The tether of a quick release pin needs an anchor on the frame, 20,000 a year. It is clamped to a flat painted face by an M5 pan-head screw, head 9.5 mm across, with thread to spare for 1.5 mm; away from that screw, a closed eye of 1 mm nylon-coated wire rope must hang and swing freely without being pinched against the face. Tugs reach 100 N from any direction, and the frame is rained on and packed away wet.

A bent strip with two holes does this job, and at this volume a progressive die can pierce, bend and cut it off. It is 304 for the wet, and 1 mm thick, inside the 1.5 mm allowed. Tumbling takes the burrs off the edges that the rope rubs on.

The screw's hole is 5.3 mm in a rounded pad 10.4 mm wide. The rope's hole is 2.5 mm, 15 mm away along the flat blank, in an end 5 mm wide. The flanks taper between them.

A 28° bend lifts the rope's hole about 4.3 mm off the face, so the eye passes underneath. The bend begins 4.76 mm from the screw's axis, level with the edge of the head when the screw is centred in its hole.

Along the arm, 100 N gives 100/(2.5 × 1) = 40 MPa beside the small hole. Square to the arm, the same tug bends the tab toward the pull. I accept that, since it then carries the load mostly in tension.

The part in CadQuery (millimetres):

```python
"""Tab."""

import cadquery as cq
from math import radians, sqrt

TAB_T = 1
TAB_PITCH = 15
ARM_R, ARM_HOLE_D, ARM_L = 2.5, 2.5, 7.8
PAD_R, PAD_HOLE_D = 5.2, 5.3  # close clearance for an M5 screw (ISO 273)
BEND_ANGLE, BEND_R, BEND_K = 28, 4.5, 0.5
BEND_L = radians(BEND_ANGLE) * (BEND_R + BEND_K * TAB_T)
TAPER = (PAD_R - ARM_R) / TAB_PITCH  # sine of each flank's slope


def tab_half_width(y):
    return (ARM_R + y * TAPER) / sqrt(1 - TAPER ** 2)


def bent(share):
    """Where the blank lies once that share of the bend is made."""
    hinge = cq.Location((0, ARM_L, TAB_T + BEND_R))
    turn = cq.Location((0, 0, 0), (1, 0, 0), share * BEND_ANGLE)
    return hinge * turn * hinge.inverse * cq.Location((0, -share * BEND_L, 0))


near, far = -ARM_R * TAPER, TAB_PITCH - PAD_R * TAPER
a, b = tab_half_width(near), tab_half_width(far)
bend_end = ARM_L + BEND_L
arm_end_w, pad_start_w = tab_half_width(ARM_L), tab_half_width(bend_end)

arm = (
    cq.Workplane("XY")
    .moveTo(-a, near)
    .threePointArc((0, -ARM_R), (a, near))
    .lineTo(arm_end_w, ARM_L)
    .lineTo(-arm_end_w, ARM_L)
    .close()
    .moveTo(0, 0)
    .circle(ARM_HOLE_D / 2)
    .extrude(TAB_T)
)
pad = (
    cq.Workplane("XY")
    .moveTo(-pad_start_w, bend_end)
    .lineTo(pad_start_w, bend_end)
    .lineTo(b, far)
    .threePointArc((0, TAB_PITCH + PAD_R), (-b, far))
    .close()
    .moveTo(0, TAB_PITCH)
    .circle(PAD_HOLE_D / 2)
    .extrude(TAB_T)
)

sections = []
for share in (0, 0.25, 0.5, 0.75, 1):
    y = ARM_L + share * BEND_L
    section = cq.Workplane("XZ", origin=(0, y, 0)).rect(
        2 * tab_half_width(y), TAB_T, centered=(True, False)
    )
    sections.append(section.val().moved(bent(share)))
bend = cq.Workplane(obj=cq.Solid.makeLoft(sections))

tab = bend.union(arm).union(cq.Workplane(obj=pad.val().moved(bent(1))))

result = tab
```
